Design the piece that joins a quad-bike wheel to the axle of a 258 kg rover that steers by skidding. Zero is the wheel's mounting face, outward positive.

- Wheel: four M10 studs on a 110 mm circle, pressed in from behind by knurled necks of 11.06 mm, and a 58.4 mm centring hole in a disc 4 mm thick. The rim leaves a radius of 74 mm behind the disc.
- Axle: 25 mm, with a key 8 mm wide and 50 mm long that stands 3 mm proud.
- A sleeve on the axle ends at −51 mm. A nut and washer clamp from outside at +6 mm.
- Torque: up to 251 N m, when this wheel alone has grip.
- Wheel load 633 N, with 380 N sideways at the tyre's 225 mm radius.
- Wet and muddy; the wheel comes off often.
- 200 a year.

The key sets the material. 251 N m at a 12.5 mm radius is 20 kN, on 42 × 3 mm of flank: 159 MPa. Aluminium would wear loose under that as the torque reverses, so the hub is C45, zinc plated with its fits masked.

Bore, centring pilot and wheel face are turned in one chucking, so the wheel runs true. The boss is 46 mm across and reaches back to the sleeve, which lets the nut clamp the whole stack. The keyway is broached right through.

The flange is 134 mm across and 8 mm thick, 7 mm clear of the rim. Between the studs, four scallops of 38 mm radius take out metal that carries little and leave four arms, 28.7 mm wide at the narrowest, where the stud's hole leaves about 18 mm of metal.

The side force gives 86 N m, at worst 777 N on one stud, and its own quarter share adds 95 N: 872 N. Where the arm meets the boss, 26 mm further in, that bends it to 48 MPa.

CAD program (FreeCAD, mm):

```python
"""Hub. z = 0 is the wheel's face."""

import math
import FreeCAD as App
import Part
from FreeCAD import Vector

TRACK = 730
WHEEL_X = TRACK / 2
RIM_T = 2
STUD_CIRCLE, HUB_PILOT_D = 110, 58  # ATV wheel face, 4 x 110
BEARING = (25, 52, 15)  # 6205-2RS
OUTER_BEARING_X = 279
HUB_BORE = BEARING[0]
HUB_KEY = (8, 7, 50, 4)  # width, height and length to DIN 6885 A, and the depth of its seat in the shaft
SLEEVE_L = 18
FLANGE_T = 8
HUB_X = OUTER_BEARING_X + BEARING[2] + SLEEVE_L
HUB_BOSS_D, HUB_FLANGE_D, HUB_PILOT_L, STUD_HOLE_D = 46, 134, 6, 11
HUB_SCALLOP = (74, 38)  # from the axis, and radius
HUB_FACE_X = WHEEL_X - RIM_T
LEAD_IN = 0.5


def half_section(points, chamfers=()):
    """Half section (radius, height) of a round piece; the corners that are listed get a lead-in."""
    corners = [Vector(r, 0, z) for r, z in points]
    outline = []
    for k, corner in enumerate(corners):
        if k in chamfers:
            for neighbour in (corners[k - 1], corners[(k + 1) % len(corners)]):
                outline.append(corner + (neighbour - corner).normalize() * LEAD_IN)
        else:
            outline.append(corner)
    return Part.Face(Part.makePolygon([*outline, outline[0]]))


def circle_of(diameter, count):
    """Places on a bolt circle, half a pitch off the x axis."""
    angles = [2 * math.pi * (k + 0.5) / count for k in range(count)]
    return [(diameter / 2 * math.cos(a), diameter / 2 * math.sin(a)) for a in angles]


def keyway_top(bore, key):
    """From the axis to the roof of a hub's keyway."""
    width, height, length, depth = key
    return bore / 2 - depth + height + 0.3


back = HUB_X - HUB_FACE_X
outside = [(HUB_BOSS_D / 2, back), (HUB_BOSS_D / 2, -FLANGE_T - 5), (HUB_BOSS_D / 2 + 5, -FLANGE_T), (HUB_FLANGE_D / 2, -FLANGE_T), (HUB_FLANGE_D / 2, 0), (HUB_PILOT_D / 2, 0), (HUB_PILOT_D / 2, HUB_PILOT_L)]
section = half_section([*outside, (HUB_BORE / 2, HUB_PILOT_L), (HUB_BORE / 2, back)], chamfers=(0, 3, 4, 6, 7, 8))
hub = section.revolve(Vector(0, 0, 0), Vector(0, 0, 1), 360)

through = -3 * back
studs = [Part.makeCylinder(STUD_HOLE_D / 2, through, Vector(x, y, -through / 2)) for x, y in circle_of(STUD_CIRCLE, 4)]
scallop = Part.makeCylinder(HUB_SCALLOP[1], through, Vector(HUB_SCALLOP[0], 0, -through / 2))
scallops = [scallop.rotated(Vector(0, 0, 0), Vector(0, 0, 1), 90 * k) for k in range(4)]
keyway = Part.makeBox(keyway_top(HUB_BORE, HUB_KEY), HUB_KEY[0], through, Vector(0, -HUB_KEY[0] / 2, -through / 2))
for tool in [*studs, *scallops, keyway]:
    hub = hub.cut(tool)

result = hub.removeSplitter()
Part.show(result)
```
